- 2,000 a year, for the back of a robot's wrist head, IP54.
- It covers the tail of a motor and the cables that turn back to its plugs.
- Datum: the head's machined rear face, 43 behind the bend axis.
- Face outline 68 high and 60 wide, corner radius 10; four blind M3 threads, 28 above and below the middle and 24 to either side.
- A gasket, 0.8 when squeezed, lies between.
- The motor, 33 across and in the middle, stands 9 out of the face. Two cables, 4 mm thick at most, cross behind it, from 22.5 on one side of the middle to 14 on the other, and reach 14.5 out.
- The head swings between two cheeks and past the root of their fork: stay within 80 of the bend axis, and no wider than the 71 wide head.

The cables set the depth here, since they stand farther out than the motor. An 18 mm cap with a 2.5 mm wall has its ceiling 16.3 mm above the head's face, which clears them by 1.8 mm.

Its back lies 61.8 mm behind the bend axis. The top is drawn in to about 45 × 48 mm, so its farthest point swings at 66 mm, inside the limit of 80. The sides taper more above and below than across, because the cables need the width near the ceiling.

It is die cast in A380: a small, thin, curved shell that draws in one direction and needs no machining. The M3 heads sit 4 mm above the rim. Their counterbores lie so near the corners that they run out through the curved sides higher up. That does no harm, since the wall round each screw is solid at the rim, where the gasket seals.

CAD program (CadQuery, mm):

```python
"""Wrist cap. z = 0 is its rim, which the squeezed gasket holds 0.8 off the head's face; z looks away from the head, x up and y across."""

import math
import cadquery as cq

COVER_WALL = 2.5
SCREW_CLEAR, SCREW_HEAD = 3.4, 5.5  # M3
WRIST_CAP_H = 18
WRIST_CAP = (24, 20, 10)  # x, y, corner radius
WRIST_CAP_FACE = (24 * 0.6, 20 * 0.8, 10 - 2)  # flat of the cover
WRIST_CAP_SCREWS = [(-28, 24), (-28, -24), (28, 24), (28, -24)]
DOME = [(0, 0), (0.07, 0.24), (0.24, 0.49), (0.48, 0.73), (0.76, 0.92), (1, 1)]
SCREW_SEAT = 4  # under the head of a cover screw


def outline(x, y, r, z):
    """A rounded rectangle at height z, from its corner centre and corner radius."""
    d = r * math.sqrt(0.5)
    return (
        cq.Workplane("XY", origin=(0, 0, z))
        .moveTo(-x - r, -y)
        .threePointArc((-x - d, -y - d), (-x, -y - r))
        .lineTo(x, -y - r)
        .threePointArc((x + d, -y - d), (x + r, -y))
        .lineTo(x + r, y)
        .threePointArc((x + d, y + d), (x, y + r))
        .lineTo(-x, y + r)
        .threePointArc((-x - d, y + d), (-x - r, y))
        .close()
        .val()
    )


def dome(rim, flat, height, wall=0, past=0):
    """A cover's outside; with a wall, the room in it, which reaches past the rim."""
    rows = []
    for k, (share, rise) in enumerate(DOME):
        turn = math.radians(75) * k / (len(DOME) - 1)
        down = wall if rise == 1 else wall * math.sin(turn) if rise else past
        x, y, r = (p + (q - p) * share for p, q in zip(rim, flat))
        rows.append(outline(x, y, r - wall * math.cos(turn), rise * height - down))
    return cq.Workplane(obj=cq.Solid.makeLoft(rows))


def turned(profile):
    """A body of revolution from (radius, position along the axis) points."""
    return cq.Workplane("XZ").polyline(profile).close().revolve(360, (0, 0), (0, 1))


# The hollow of the cover, less the bosses round its screws
boss_r = SCREW_HEAD / 2 + 2.2
boss = turned([(0, -2), (boss_r, -2), (boss_r + 0.05 * WRIST_CAP_H, WRIST_CAP_H), (0, WRIST_CAP_H)])
room = dome(WRIST_CAP, WRIST_CAP_FACE, WRIST_CAP_H, COVER_WALL, past=1)
for x, y in WRIST_CAP_SCREWS:
    room = room.cut(boss.translate((x, y, 0)))

# The screw holes with their counterbores, drafted toward the outside
head, hole, top = SCREW_HEAD / 2 + 0.3, SCREW_CLEAR / 2, WRIST_CAP_H + 1
pocket = turned([
    (0, 0), (hole, 0), (hole + 0.2, SCREW_SEAT), (head, SCREW_SEAT),
    (head + 0.035 * (top - SCREW_SEAT), top), (0, top),
])

result = dome(WRIST_CAP, WRIST_CAP_FACE, WRIST_CAP_H).cut(room)
for x, y in WRIST_CAP_SCREWS:
    result = result.cut(pocket.translate((x, y, 0)))
```
